- One bar of a scissor lattice that shoots out as a toy's tongue. Two layers of equal bars cross.
- Datum: the middle pivot. End pivots lie 21 mm to each side.
- Pivots: steel rivets with a shoulder of 2.2 mm, ±0.01. Each shoulder is 5.10 to 5.14 mm long and holds two bars, which must turn freely.
- Along the tongue, neighbouring bars of one layer stand 36 mm apart when open and only 6 mm when folded. All cells must fold fully, though play adds up from cell to cell.
- Load: about 3.6 N of drive in use, and 5.2 N when the drive slips. A child may tug the open tongue with 20 N.
- Dry, no grease, one stroke a second.
- Ten per toy, 1.5 million a year.

Folding sets the width. At 6 mm pitch the folded bars lie 5.9 mm apart, so I make the bar 5.6 mm wide at the middle hole, where it bends most, and 4.8 mm at the ends.

Acetal runs dry on steel, and at this number only a moulding makes sense. Two bars of 3.8 ± 0.065 mm don't fit on the given shoulder of 5.10 to 5.14 mm. They need one of 7.74 to 7.78 mm, which leaves 0.01 to 0.31 mm of end play.

The holes are 2.4 mm, for 0.1 mm of play all round. Left centred, that play would add up and keep the outer cells open. I shift the holes by just that 0.1 mm: the ends forward, the middle back. The bar now has a front, so a dimple marks it.

The holes may come out up to 0.07 mm tight but no wider. Their place matters as much, so the core pins will be trimmed after first shots. The 20 N tug sets the thickness. With bars of 2.48 mm, the most that shoulders of 5.10 mm take, I expect the open lattice to yield near 14 N, and folding leaves no room for more width. Strength grows with thickness, so I make the bars 3.8 mm thick: even at 3.735 mm, the thinnest allowed, the lattice holds 14 × 3.735 / 2.48 = 21 N.

That asks something of the neighbours, and the bars' mould must not be cut before rivets and head are changed to suit. From the rivets' designer I need shoulders 2.64 mm longer, 7.74 to 7.78 mm, and from the head's designer 2.64 mm more room for the lattice. The short bars at both ends of the lattice must be 3.8 mm thick too, and the post of the tongue's tip 2.64 mm longer.

The model, in FreeCAD:

```python
"""Tongue link."""

import FreeCAD as App
import Part
from FreeCAD import Vector
from math import acos, cos, degrees, radians, sin, tan

PLAY = 0.2  # on the diameter of a moulded bearing


def polar(start, reach, angle):
    return Vector(start[0] + reach * cos(radians(angle)), start[1] + reach * sin(radians(angle)), 0)


LINK_L = 42
LINK_W = 4.8
LINK_MIDDLE = 5.6
RIVET_D, LATTICE, SHAKE = 2.2, 3.87, 0.035  # the rivets' shoulder, half its length, and the gap that this leaves on each face of a link
BIAS = PLAY / 2  # the links' holes lie off their rivets by their play, so that the outer cells fold as far as the first
LAYER_T = LATTICE - 2 * SHAKE  # 3.8 mm, for a tug of 20 N at the open tongue
Z = Vector(0, 0, 1)


def peg(at, d, length, way, draft):
    """A round boss or hole, d across at its start, that narrows by the draft."""
    return Part.makeCone(d / 2, d / 2 - length * tan(radians(draft)), length, at, way)


length = LINK_L
holes = [(x, RIVET_D) for x in (BIAS - LINK_L / 2, -BIAS, LINK_L / 2 + BIAS)]
marks = 1

# The outline runs round both ends and the wider middle, with tangent lines between them
normal = degrees(acos((LINK_MIDDLE - LINK_W) / length))
arcs = [
    ((length / 2, 0), LINK_W / 2, -normal, normal),
    ((0, 0), LINK_MIDDLE / 2, normal, 180 - normal),
    ((-length / 2, 0), LINK_W / 2, 180 - normal, 180 + normal),
    ((0, 0), LINK_MIDDLE / 2, 180 + normal, 360 - normal),
]
edges = []
for (centre, r, arrive, leave), (after, after_r, after_arrive, _) in zip(arcs, arcs[1:] + arcs[:1]):
    start = polar(centre, r, arrive)
    middle = polar(centre, r, (arrive + leave) / 2)
    end = polar(centre, r, leave)
    edges.append(Part.Arc(start, middle, end).toShape())
    edges.append(Part.LineSegment(end, polar(after, after_r, after_arrive)).toShape())

link = Part.Face(Part.Wire(edges)).extrude(Z * LAYER_T)
for x, pivot in holes:
    link = link.cut(Part.makeCylinder((pivot + PLAY) / 2, LAYER_T + 2, Vector(x, 0, -1)))
for k in range(marks):
    link = link.cut(peg(Vector(length / 2 - 5 - 2.5 * k, 0, LATTICE), 1.4, 0.4, -Z, 20))

result = link
Part.show(result)
```
